Each axis of a dispensing robot is pulled by an open HTD 3M belt, 15 mm wide. Design the piece that joins both belt ends to the carriage.

Measure s along the belt, u across from the line through the pulley centres, and depth from the carriage's underside. The belt's tooth root line is at u = 9.17, with its teeth towards u = 0 and its 1.2 mm back outside. It lies 3 to 18 deep. The carriage is flat there, with two holes for M3 screws at s = ±7, u = 2.5.

The trough's floor is 23 deep and its wall at u = 18. The carriage's guide blocks come as near as u = 15, down to 9 deep. The returning belt's teeth reach u = -8. At the end stops a pulley flange, 23 mm across, is centred at s = ±24, u = 0.

The drive and its brake pull with up to 136 N, besides the belt's pretension. We need 900 a year, three per robot.

Five teeth hold each belt end, so 136 N comes to 27 N a tooth, and the pretension adds a fifth of its own force to that. Ten teeth at 3 mm pitch make the piece 30 mm long.

It is milled from 6061 plate. The tooth spaces are 1.9 mm drillings, and a slitting saw opens them with a slot 1.26 mm wide for the belt's back. The slot is 18.2 mm deep and open at the top, so the belt drops in and the carriage closes it. Outside the slot, 4.1 mm of metal backs the belt.

The body is 21 mm high and clears the trough by 2 mm and the guide blocks by 0.5 mm. A square block would foul the pulleys: its inner corner would stand 9.5 mm from a centre whose flange has a radius of 11.5. Bevelled ends clear the flange by 0.44 mm. Bevels 0.3 mm shallower would clear it by just over 0.1 mm, and the carriage's 3.4 mm screw holes let the clamp shift by 0.2 mm, so it could strike the flange at an end stop. Between bevel and end drilling, 0.85 mm of metal is left. Two blind M3 threads, 9 mm deep, take the carriage's screws.

The part in build123d (millimetres):

```python
"""Belt clamp. x is s and y is u; z runs up to the carriage's underside at z = 29, so depth is 29 - z."""

from functools import cache
from build123d import *

X, Y, Z = Vector(1, 0, 0), Vector(0, 1, 0), Vector(0, 0, 1)
PITCH = {3: 0.5, 4: 0.7, 5: 0.8, 6: 1, 8: 1.25}
BELT_PITCH = 3
BELT_W = 15
BELT_BACK = 1.2
BELT_MID = 18.5
PULLEY_R = 9.17
CLAMP_L = 30
CLAMP_U = (-3, 14.5)
CLAMP_BOTTOM = 8
CLAMP_BEVEL = 8
CLAMP_SCREWS = [(-7, 2.5), (7, 2.5)]
CARRIAGE_UNDER = 29


def at(point, way=Z, x_dir=None):
    """A place at point whose z axis points along way."""
    return Plane(Vector(point), x_dir=x_dir, z_dir=way).location


def level(points, z):
    return [(a, b, z) for a, b in points]


def across(half):
    return (-half, half)


def block(x, y, z, mode=Mode.ADD):
    """A box between three pairs of limits."""
    with Locations((min(x), min(y), min(z))):
        Box(abs(x[1] - x[0]), abs(y[1] - y[0]), abs(z[1] - z[0]), align=Align.MIN, mode=mode)


def outline(corners):
    """A flat face through corners (a, b) or (a, b, radius)."""
    with BuildSketch(mode=Mode.PRIVATE) as sketch:
        Polygon(*[c[:2] for c in corners], align=None)
        for c in corners:
            if len(c) > 2 and c[2]:
                fillet(sketch.vertices().sort_by_distance((*c[:2], 0))[0], c[2])
    return sketch.sketch


def mirrored(half):
    """The whole of an outline that is symmetric about a = 0."""
    return half + [(-c[0], *c[1:]) for c in reversed(half)]


SECTION = {"x": Plane.YZ, "y": Plane.XZ, "z": Plane.XY}  # corners are (y, z), (x, z) and (x, y)


def sweep_along(axis, face, span, mode=Mode.ADD):
    way = {"x": X, "y": Y, "z": Z}[axis]
    extrude(Location(way * min(span)) * (SECTION[axis].location * face), abs(span[1] - span[0]), dir=way, mode=mode)


def prism(axis, corners, span, mode=Mode.ADD):
    sweep_along(axis, outline(corners), span, mode)


def turned(profile, places=(Location(),), mode=Mode.ADD):
    """The profile (radius, z) revolved, at each of the places."""
    with BuildPart(mode=Mode.PRIVATE) as body:
        revolve(Plane.XZ.location * outline(profile), Axis.Z)
    with Locations(*places):
        add(body.part, mode=mode)


def holes(points, way, profile):
    """Holes that enter at the points and run along way; profile is (diameter, depth) from the mouth on."""
    section = [(0, 0), *((d / 2, depth) for d, depth in profile)] + [(0, profile[-1][1])] * bool(profile[-1][0])
    turned(section, [at(p, way) for p in points], Mode.SUBTRACT)


def drilled(points, way, d, depth, point=False):
    holes(points, way, [(d, 0), (d, depth)] + [(0, depth + 0.3 * d)] * point)


def tapped(points, way, size, depth):
    """Blind threads, drilled three pitches deeper."""
    core, floor = size - PITCH[size], depth + 3 * PITCH[size]
    holes(points, way, [(size, 0), (size, depth), (core, depth), (core, floor), (0, floor + 0.3 * core)])


CLAMP_SLOT, CLAMP_TOOTH_D, CLAMP_TOOTH_U = (PULLEY_R - 0.03, PULLEY_R + BELT_BACK + 0.03), 1.9, PULLEY_R - 0.25
CLAMP_FLOOR, CLAMP_TEETH = BELT_MID - BELT_W / 2 - 0.2, [(k + 0.5) * BELT_PITCH - CLAMP_L / 2 for k in range(CLAMP_L // BELT_PITCH)]
CLAMP_OUTLINE = mirrored([(CLAMP_L / 2 - CLAMP_BEVEL, CLAMP_U[0]), (CLAMP_L / 2, CLAMP_TOOTH_U - 1), (CLAMP_L / 2, CLAMP_U[1])])


@cache
def make_belt_clamp():
    # Five teeth of each belt end lie in its toothed slot, which the carriage closes; its bevels keep it off the pulleys at the end stops, even when it sits off centre in its screw holes
    with BuildPart() as clamp:
        prism("z", CLAMP_OUTLINE, (CLAMP_BOTTOM, CARRIAGE_UNDER))
        drilled([(s, CLAMP_TOOTH_U, CARRIAGE_UNDER) for s in CLAMP_TEETH], -Z, CLAMP_TOOTH_D, CARRIAGE_UNDER - CLAMP_FLOOR, point=True)
        block(across(CLAMP_L / 2), CLAMP_SLOT, (CLAMP_FLOOR, CARRIAGE_UNDER), Mode.SUBTRACT)
        tapped(level(CLAMP_SCREWS, CARRIAGE_UNDER), -Z, 3, 9)
    return clamp.part


result = make_belt_clamp()
```
